Datum: middle of the back face; x toward the cable end, z toward the gripping face.

- Job: magnetic circuit and housing of a 24 V holding magnet. It must grip thick steel with 150 N across 0.1 mm gaps, on 156 ampere-turns.
- Ring coil, inserted from the gripping face: opening 49.5 x 8.5 mm, R2.25; outside 61 x 20 mm; 10.8 mm tall. A terminal block 5 mm wide, 11 mm over its pins, reaches x = 32.5 and stands 11.5 mm above the coil's foot.
- Two 1.6 mm leads, side by side, rise between coil and +x end. A sealing patch 10 mm across, centred at y = 0, z = 5.6, covers their way out.
- Resin buries the coil, stays below the gripping face and must not work loose.
- Tool plate on the back: M5 screws at x = ±15, y = 0, reaching 5 to 8 mm in.
- Room: 78 x 28 x 18 mm.
- Coolant splash.
- 3,000 a year.

The flux has to pass pole, floor and rim without a joint, so the body is one piece of mild steel, milled from 25 mm bright bar, ground on the gripping face and nickel plated against coolant.

- **Pole:** 49 x 8 mm leaves the coil 0.25 mm of play all round. Its 389 mm² before drilling matches the rim's 388 mm².
- **Floor:** 3 mm round the pole's 111 mm outline gives 332 mm². The 0.24 mWb needed for 150 N makes 0.73 T there.
- **Pocket:** 65.5 x 21 mm leaves 0.5 mm beside the coil for resin and 2.25 mm at the ends for the leads. At 13 mm deep, it sets the terminal block 1.5 mm below the face.
- **Grooves:** 0.8 mm wide and 0.3 mm deep, in wall and pole above the coil, they key the resin.
- **Threads:** 10 mm deep, up into the pole, so an 8 mm screw does not bottom.
- **Lead hole:** 5 mm, just above the floor, chamfered outside to spare the insulation.

The part in CadQuery (millimetres):

```python
"""Body."""

import math
import cadquery as cq

LENGTH, WIDTH, HEIGHT = 70, 25, 16
CORNER_R = 0.5
EDGE = 0.3  # edge break, and the coil's lead-in on pocket and pole
POCKET_L, POCKET_W, POCKET_R = 65.5, 21, 4
POLE_L, POLE_W, POLE_R = 49, 8, 2
FLOOR = 3
KEY_Z, KEY_W, KEY_DEPTH = 14.2, 0.8, 0.3  # grooves in wall and pole that key the resin
MOUNT_SPACING = 30  # two ISO 261 M5 threads for the robot's tool plate, whose screws go 5 to 8 in
MOUNT_D = 5
MOUNT_DEPTH = 10
MOUNT_SINK = 5.6
TAP_DRILL, TAP_DRILL_DEPTH, DRILL_POINT = 4.2, 12.5, 140
EXIT_D, EXIT_Z = 5, 5.6  # lead hole under the seal, deburred at the outer end
ON_BASE = (True, True, False)


def rounded_block(length, width, height, radius, z=0):
    """A block standing on z, with rounded upright edges."""
    return (
        cq.Workplane("XY", origin=(0, 0, z))
        .box(length, width, height, centered=ON_BASE)
        .edges("|Z")
        .fillet(radius)
    )


def track(off, z, height):
    """The pole, grown by off."""
    return rounded_block(POLE_L + 2 * off, POLE_W + 2 * off, height, POLE_R + off, z)


def channel(z, height, wider=0):
    """The room between pole and wall, wider by so much on each side."""
    pocket = rounded_block(
        POCKET_L + 2 * wider, POCKET_W + 2 * wider, height, POCKET_R + wider, z
    )
    return pocket.cut(track(-wider, z, height))


def make_body():
    body = (
        rounded_block(LENGTH, WIDTH, HEIGHT, CORNER_R)
        .cut(channel(FLOOR, HEIGHT))
        .faces("<Z or >Z")
        .edges()
        .chamfer(EDGE)
        .cut(channel(KEY_Z, KEY_W, KEY_DEPTH))
    )
    # Mounting threads, up into the pole
    point = TAP_DRILL / 2 / math.tan(math.radians(DRILL_POINT / 2))
    drill = (
        cq.Workplane("XZ")
        .polyline(
            [
                (0, 0),
                (TAP_DRILL / 2, 0),
                (TAP_DRILL / 2, TAP_DRILL_DEPTH),
                (0, TAP_DRILL_DEPTH + point),
            ]
        )
        .close()
        .revolve(360, (0, 0, 0), (0, 1, 0))
    )
    body = (
        body.faces("<Z")
        .workplane(origin=(0, 0, 0))
        .rarray(MOUNT_SPACING, 1, 2, 1)
        .cskHole(MOUNT_D, MOUNT_SINK, 90, MOUNT_DEPTH)
        .cut(drill.translate((-MOUNT_SPACING / 2, 0, 0)))
        .cut(drill.translate((MOUNT_SPACING / 2, 0, 0)))
    )
    # Lead hole
    return (
        body.faces(">X")
        .workplane(origin=(LENGTH / 2, 0, EXIT_Z))
        .cskHole(EXIT_D, EXIT_D + 2 * EDGE, 90, (LENGTH - POCKET_L) / 2 + 1)
    )


result = make_body()
```
